The rear of a cabinet bench is an opening 840 mm wide and 500 mm high in a frame of slotted bars, and this part closes it. All four sides have a slot 12 mm deep facing the opening, 8.2 mm wide at its mouth, wider behind it and 9 mm at its floor; in the uprights' slots, round screw heads begin 13 mm above and below it. The panel is slid down from above before the top bar goes on, must not rattle, shows its outer face to a classroom and carries no load beyond a knock; 100 are needed a year.

A thin sheet would rattle in an 8.2 mm slot, and a plate thick enough to fill it would be heavy. So 1 mm DC01 is laser-cut and all four edges are folded to a depth of 7.6 mm. The fold passes the slot's mouth with 0.6 mm to spare for the coating and for sliding. Inside, the wider slot leaves about 1 mm of play, in which the bare panel would rattle at a knock. So each panel comes with 2.7 m of 10 mm soft EPDM foam cord: pressed in all round from inside the cabinet once the top bar is on, into the 7.2 mm that the sheet leaves free in the slot's mouth, it holds the flat face against the outer lip. Rattling is still to be tested with the cord in. The fold also stiffens a sheet that weighs under 4 kg.

The panel measures 863.4 × 523.4 mm. It enters each slot by 11.7 mm, which leaves 0.3 mm at the bottom of the slot and 1.3 mm to the screw heads in the uprights.

The folds stop short of the corners, so they can be bent without meeting. The flat face looks outward and is powder-coated. Slots hold the panel on all sides, so it needs no holes or screws.

The part in CadQuery (millimetres):

```python
"""Back panel."""

import math
import cadquery as cq

TABLE_HIGH = 660
TOP_T = 10
FRAME_UP = 70
FRONT_TABLE_LONG = 920
P40_DEEP = 12  # slot 8 profiles
PANEL_T, PANEL_DEEP, PANEL_PLAY = 1, 7.6, 0.3


def folded(w, h, deep, t, sides="xy", relief=1.5):
    """A sheet on z = 0, w by h outside, with flanges bent up at an inner radius of one thickness on its x sides, its y sides or both."""
    flat_w, flat_h = w - 4 * t * ("x" in sides), h - 4 * t * ("y" in sides)
    sheet = cq.Workplane("XY").rect(flat_w, flat_h).extrude(t)
    s = math.sqrt(0.5)
    for side in sides:
        plane, out, long = ("XZ", flat_w / 2, flat_h) if side == "x" else ("YZ", flat_h / 2, flat_w)
        long -= 2 * relief * (sides == "xy")
        flange = (
            cq.Workplane(plane)
            .moveTo(out, 0)
            .threePointArc((out + 2 * t * s, 2 * t * (1 - s)), (out + 2 * t, 2 * t))
            .lineTo(out + 2 * t, deep)
            .lineTo(out + t, deep)
            .lineTo(out + t, 2 * t)
            .threePointArc((out + t * s, 2 * t - t * s), (out, t))
            .close()
            .extrude(long / 2, both=True)
        )
        sheet = sheet.union(flange).union(flange.rotate((0, 0, 0), (0, 0, 1), 180))
    return sheet


POST_LONG = TABLE_HIGH - TOP_T - FRAME_UP
w = FRONT_TABLE_LONG - 80
h = POST_LONG - 80

# a 10 mm foam cord, pressed into the slots behind it, keeps it from rattling
panel = folded(w + 2 * (P40_DEEP - PANEL_PLAY), h + 2 * (P40_DEEP - PANEL_PLAY), PANEL_DEEP, PANEL_T, relief=5)

result = panel
```
